Each guard ring of a toy quadcopter glows blue from inside. The light source stands in a narrow channel in the ring.

Angles are about the rotor's axis, from the aircraft's side, toward the tail on the rear left guard; mm.
- It lies against a round wall of radius 24.5, between z = 23.4 and the underside of the ring's top, which comes down to z = 25.75 at the screw bosses.
- Screw bosses at −41° and 60°, 3.9 across, leave only 0.44 beside the wall.
- The ring merges with the fuselage between 130° and 250°; no light is wanted there. The leads arrive near −110°.
- Supply 3.7 V, at most 0.2 W.
- The front left and rear right guards are mirror images, the front right one is the same turned half round, and one part should serve all four.
- 800,000 a year. It is fitted from above, by hand.

The channel is curved and only 0.44 wide at the bosses, so a rigid board is out. I take a self-adhesive flexible polyimide strip, 0.2 thick and 2.0 wide, bought with its LEDs and resistors fitted.

It runs over 240°, from −110° to 130°, and leaves out the side toward the fuselage. Its first end lies where the leads arrive.

Twelve LEDs sit 13 to 15° apart. They stand out to radius 25.25, too far to pass a boss, so the row skips the places round −41° and 60°. The nearest LEDs are 14 to 16° away from them. The resistors, which are not drawn, must keep off the bosses too: only about 0.2 is left there beside the strip.

The LEDs sit at mid-width. The strip can therefore be turned over for the mirrored guards, and one part number does for all. It draws 0.15 W.

The model, in OpenSCAD:

```openscad
// LED strip. As it lies round the rear left guard, about that rotor's axis. Here z = 0 is its mid-width, which lies at the brief's z = 24.5.

$fn = 360;

STRIP_R = 24.55;
STRIP_T = 0.2;
STRIP_H = 2;
STRIP_ARC = [-110, 130];
LED_ANGLES = [-68, -55, -27, -13, 1, 15, 29, 44, 76, 90, 104, 118];

module block(x0, x1, y0, y1, z0, z1) {
    translate([x0, y0, z0])
        cube([x1 - x0, y1 - y0, z1 - z0]);
}

module strip() {
    start = STRIP_ARC[0];
    end = STRIP_ARC[1];
    rotate([0, 0, start])
        rotate_extrude(angle = end - start)
            translate([STRIP_R, -STRIP_H / 2])
                square([STRIP_T, STRIP_H]);
}

union() {
    strip();
    for (a = LED_ANGLES)
        rotate([0, 0, a])
            block(STRIP_R + 0.1, STRIP_R + 0.7, -1, 1, -0.3, 0.3);
}
```
